Two servos that tilt a puppet's eyes need an upright board behind them. Dimensions run from the middle of the board's lower edge, seen from the front.

- It stands on a shelf 136 mm wide, on a strip 15 deep, and is screwed from below at x = ±40 by 3.5 mm screws that enter 20 mm.
- A 15 mm post, 88 high, butts against its front at x = 0 and must be tied to it.
- The servos are glued upright to its front, shafts up. Their cases are 12.2 deep and 24 high, 32.3 wide over the ears, centred at x = -53.8 and 24.2. They start at height 38, with shaft axes 5.1 ahead of the front face.
- A circuit board behind it has holes at x = ±55, heights 9.5 and 53.5. Its 2.9 mm screws enter 11.4 mm.
- Each servo's link pulls forward with up to 19 N, or pushes back with 3 N, at height 74.

One a year, used indoors.

The links load the board most when they pull forward, and that presses it against the post. Only the push has to be held by the tie screw: 2 x 3 N x 74 / 45 = 10 N at its height of 45 mm. One countersunk wood screw from behind is enough.

The board is 15 mm plywood, 136 x 63, so it ends 1 mm above the servo cases and leaves their shafts free. Its thickness gives the screws from the shelf an edge to bite in: a 2.5 mm pilot leaves 6.25 mm each side.

Each servo has a seat 1 mm deep and 32.8 wide, which sets the shaft 5.1 mm ahead of the face. The seat's floor at height 38 sets the servo's level. It is open at the top, and the left one also runs out at the board's side, where the servo's ear overhangs by 2 mm.

Seats and outline are routed. The back and lower edge are drilled in a jig; the 12 mm pilots for the circuit board stop short of the seats.

CAD program (FreeCAD, mm):

```python
"""Rear board. Drawn lying on its back: the face toward the eyes is up."""

import FreeCAD as App
import Part
from FreeCAD import Vector

PLY = 15
FRAME_W = 136
WALL_H = 60
SHELF_TOP = WALL_H + PLY
REAR_H = 63
SEAT_DEEP, SEAT_PLAY = 1, 0.25  # seats that locate the glued servos
WOOD_D, WOOD_L, WOOD_CLEAR, WOOD_PILOT = 3.5, 35, 3.8, 2.5
SMALL_PILOT = 2
SMALL_PILOT_DEEP = 12
PILOT_EXTRA = 2  # pilot hole beyond a screw's tip
REAR_SCREW_X = 40  # from under the shelf
TIE_SCREW_Z = 45  # above the shelf, through the rear board into the post
SERVO_L = 22.8
SERVO_DOWN = 17
SERVO_END = 6.1
SERVO_MID = SERVO_END - SERVO_L / 2
EARS_L = 32.3
EYE_PITCH = 78
TILT_SERVO_SHIFT, TILT_Z = -9.5, 130
PCB_HOLES = [(x, y) for x in (-55, 55) for y in (-22, 22)]
TILT_SEAT_XS = [side * EYE_PITCH / 2 + TILT_SERVO_SHIFT + SERVO_MID for side in (-1, 1)]
TILT_SEAT_Y = TILT_Z - SERVO_DOWN - SHELF_TOP
EAR_SEAT_W, EAR_SEAT_R = EARS_L + 2 * SEAT_PLAY, 3.5

board = Part.makeBox(FRAME_W, REAR_H, PLY, Vector(-FRAME_W / 2, 0, 0))

cuts = []
for x in TILT_SEAT_XS:
    seat = Part.makeBox(EAR_SEAT_W, REAR_H, SEAT_DEEP,
                        Vector(x - EAR_SEAT_W / 2, TILT_SEAT_Y, PLY - SEAT_DEEP))
    upright = [e for e in seat.Edges if e.BoundBox.ZLength > SEAT_DEEP / 2]
    cuts.append(seat.makeFillet(EAR_SEAT_R, upright))

for side in (-1, 1):
    cuts.append(Part.makeCylinder(WOOD_PILOT / 2, WOOD_L - PLY + PILOT_EXTRA,
                                  Vector(side * REAR_SCREW_X, 0, PLY / 2), Vector(0, 1, 0)))

tie = Vector(0, TIE_SCREW_Z, 0)
cuts.append(Part.makeCylinder(WOOD_CLEAR / 2, PLY, tie))
cuts.append(Part.makeCone(WOOD_D, 0, WOOD_D, tie))

for x, y in PCB_HOLES:
    cuts.append(Part.makeCylinder(SMALL_PILOT / 2, SMALL_PILOT_DEEP, Vector(x, y + REAR_H / 2, 0)))

for tool in cuts:
    board = board.cut(tool)

result = board.removeSplitter()
Part.show(result)
```
